Two of these beams press a transformer's upper yoke between them and hold three coils down. Datum: middle of the yoke's length (x), its face (y outward), its top edge (z up), in mm.

- Yoke: 90 high, ends at x ±251, 1 mm liner on its face. Insulated M8 bolts in 10 mm tubes cross it at x ±100, z −35.
- Upright M8 jack screws at x ±74, ±126 and ±274, y 27, push it up with 1 kN each, from plates at z −73.5.
- M10 tie rods at x ±346, y 30, hold it down, their nuts tightened from above.
- Four gussets, 4 mm thick, are welded to its back and between its flanges at x ±326 and ±366; they are 40 deep at the lower flange.
- Terminal-board arms lie on it at z −66: M6 at x ±310, y 20 and 40.
- Core's earth tab: M6 at x 160, y 30, z 30.
- Lifting ears at x ±310, y 1: 1,600 N each.
- Air to 90 °C.
- Same part front and rear; 4,000 a year.

The jack screws push up between two tie rods 692 mm apart, so the clamp is a beam first. It is a channel of 4 mm S235, 740 mm long and 100 mm high with 50 mm flanges, laser-cut, bent and painted.

Its back presses the upper 70 mm of the yoke. Besides the two bolts through the yoke, four M10 holes at x ±256 let bolts pull the clamps together beyond its ends, without piercing the steel.

With 1 kN on each screw, a rod holds 3 kN. The bending moment at mid-length is 3 × 346 − (274 + 126 + 74) = 564 N·m. Past the screw holes the section modulus is about 19 cm³, which gives 30 MPa.

Each jack screw passes both flanges. The upper has a 9 mm hole for a nut welded under it; the lower has an 11 mm hole that guides the tip.

The tie rods end on the lower flange, which also seats the terminal arms. Alone, this flange would yield: a rod's 3 kN, 21 mm from the bend, puts 63 N·m on some 55 mm of its length, or 430 MPa. The gussets astride each rod carry that load to the back, so the clamp must not be used without them. Holes of 24 mm in the upper flange let a socket down to the rods' nuts.

The part in CadQuery (millimetres):

```python
"""Upper clamp. The origin is on its back, at the middle of its length and height: 1 mm off the yoke's face and 20 mm below the yoke's top edge. Outward is -y."""

import cadquery as cq

SIDES = (-1, 1)
CLEAR = {6: 6.6, 8: 9, 10: 11, 12: 13.5}  # ISO 273, medium
PLATE, PLATE_CORNER = 4, 5  # thickness, and the radius of the flanges' corners
MOUNT_X, MOUNT_Y = 346, 88  # tie rods, from the core's middle
BUSH_HOLE = 24
TAB_X = 160
STACK = 116
LEG_PITCH = 200
LEG_XS = (-LEG_PITCH, 0, LEG_PITCH)
CLAMP_L, CLAMP_H, CLAMP_FLANGE = 740, 100, 50
CLAMP_GRIP = 70  # how much of the yoke's height a clamp covers
LINER = 1
CLAMP_Y = STACK / 2 + LINER
CLAMP_BOLT_X, CLAMP_BOLT_ZS = 256, (-10, 25)  # from the clamp's middle toward the coils
YOKE_BOLT_X = LEG_PITCH / 2
YOKE_BOLT_Z = (CLAMP_H - CLAMP_GRIP) / 2
BLOCK_X, BLOCK_Y = 74, 85  # from the leg's middle
JACK_D = 8
SUPPORT_X = 310
SUPPORT_BOLTS = 20

END_BOLTS = [(sx * CLAMP_BOLT_X, z) for sx in SIDES for z in CLAMP_BOLT_ZS]
YOKE_BOLTS = [(sx * YOKE_BOLT_X, YOKE_BOLT_Z) for sx in SIDES]
MOUNTS = [(sx * MOUNT_X, CLAMP_Y - MOUNT_Y) for sx in SIDES]
BLOCKS = [(x + sx * BLOCK_X, CLAMP_Y - BLOCK_Y) for x in LEG_XS for sx in SIDES]

# A channel that opens to -y; the coils lie below
inside = (
    cq.Workplane("XY", origin=(0, -CLAMP_FLANGE, 0))
    .box(CLAMP_L, CLAMP_FLANGE - PLATE, CLAMP_H - 2 * PLATE, centered=(True, False, True))
    .edges("|X and >Y")
    .fillet(PLATE)
)
beam = (
    cq.Workplane("XY", origin=(0, -CLAMP_FLANGE, 0))
    .box(CLAMP_L, CLAMP_FLANGE, CLAMP_H, centered=(True, False, True))
    .edges("|X and >Y")
    .fillet(2 * PLATE)
    .cut(inside)
    .edges("|Z and <Y")
    .fillet(PLATE_CORNER)
)

# Back
beam = (
    beam.copyWorkplane(cq.Workplane("XZ"))
    .pushPoints([(x, -z) for x, z in END_BOLTS + YOKE_BOLTS])
    .circle(CLEAR[10] / 2)
    .cutBlind(PLATE)
)

# Lower flange
bottom = cq.Workplane("XY", origin=(0, 0, -CLAMP_H / 2))
beam = (
    beam.copyWorkplane(bottom)
    .pushPoints(MOUNTS + BLOCKS)  # the block holes guide the jack screws' tips
    .circle(CLEAR[10] / 2)
    .cutBlind(PLATE)
    .copyWorkplane(bottom)
    .center(0, CLAMP_Y - MOUNT_Y)
    .rarray(2 * SUPPORT_X, SUPPORT_BOLTS, 2, 2)
    .circle(CLEAR[6] / 2)
    .cutBlind(PLATE)
)

# Upper flange
top = cq.Workplane("XY", origin=(0, 0, CLAMP_H / 2))
beam = (
    beam.copyWorkplane(top)
    .pushPoints(MOUNTS)  # for a socket on the tie rods' nuts
    .circle(BUSH_HOLE / 2)
    .cutBlind(-PLATE)
    .copyWorkplane(top)
    .pushPoints([(TAB_X, CLAMP_Y - MOUNT_Y)])
    .circle(CLEAR[6] / 2)
    .cutBlind(-PLATE)
    .copyWorkplane(top)
    .pushPoints(BLOCKS)  # the jack screws' nuts are welded under these
    .circle(CLEAR[JACK_D] / 2)
    .cutBlind(-PLATE)
)

result = beam
```
